Two valve islands ride on a robot's sheet gripper, and this part holds them between two cross tubes of the welded aluminium frame. The tubes are 63.5 mm square and 666 mm long, with centre lines 640 mm apart. From the midpoint between them, x along the tubes, the islands are centred at (-110, 170) and (120, -90) mm. The tube at y = -320 also carries the gripper's seat, a plate 500 mm wide and 15.88 mm thick that covers the outer half of the tube's top, up to y = -319.5. Each island weighs 1.5 kg, has a foot of 182 x 110 mm and takes four M6 screws at ±83 and ±40 mm from its centre. The gripper counts as payload, so every kilogram here is lost to the sheet. 800 gripper frames are built a year.

Only 3 kg stands on this plate, so it should weigh little itself. Sheet 6061-T6 of 4.76 mm comes to 3.9 kg and welds to the frame. Over the 576 mm between the tubes the islands would bend it by about 0.3 mm if its ends were free to tilt, and the welds lessen that. Thinner sheet would save weight, but would drum and warp more when welded.

It is 626 mm long, so each end lies 25 mm on its tube. At y = 320 this leaves the rest of the tube's top for the weld. At y = -320 only a gap of 6.5 mm is left beside the seat, so there one weld fills the gap and joins both plates to the tube. The width of 480 mm holds both islands' feet with about 30 mm to spare, and the corners are rounded to R12.

M6 threads would find less than one diameter here, so the eight holes are plain, 6.6 mm, for screws with nuts below. With no threads and no bends, the laser finishes the whole shape.

CAD program (FreeCAD, mm):

```python
"""Gripper deck."""

import FreeCAD as App
import Part
from FreeCAD import Vector

CLEARANCE = {3: 3.4, 4: 4.5, 5: 5.5, 6: 6.6, 8: 9, 10: 11, 12: 13.5, 16: 17.5, 20: 24, 24: 25}
GRIPPER = {"deck": (480, 626), "deck_thick": 4.76}


def oblong(wide, high, thick, radius):
    sheet = Part.makeBox(wide, high, thick, Vector(-wide / 2, -high / 2, 0))
    upright = [e for e in sheet.Edges if e.BoundBox.ZLength > thick / 2]
    return sheet.makeFillet(radius, upright)


def pierce(sheet, thick, *patterns):
    """Round holes through a sheet: (diameter, points) for each size."""
    rounds = [Part.makeCylinder(d / 2, thick + 2, Vector(x, y, -1)) for d, points in patterns for x, y in points]
    return sheet.cut(Part.makeCompound(rounds))


ISLAND_SCREWS = [(u, v) for u in (-83, 83) for v in (-40, 40)]
DECK_ISLANDS = [(-110, 170), (120, -90)]
DECK_SCREWS = [(x + u, y + v) for x, y in DECK_ISLANDS for u, v in ISLAND_SCREWS]

deck = oblong(*GRIPPER["deck"], GRIPPER["deck_thick"], 12)
deck = pierce(deck, GRIPPER["deck_thick"], (CLEARANCE[6], DECK_SCREWS))

result = deck
Part.show(result)
```
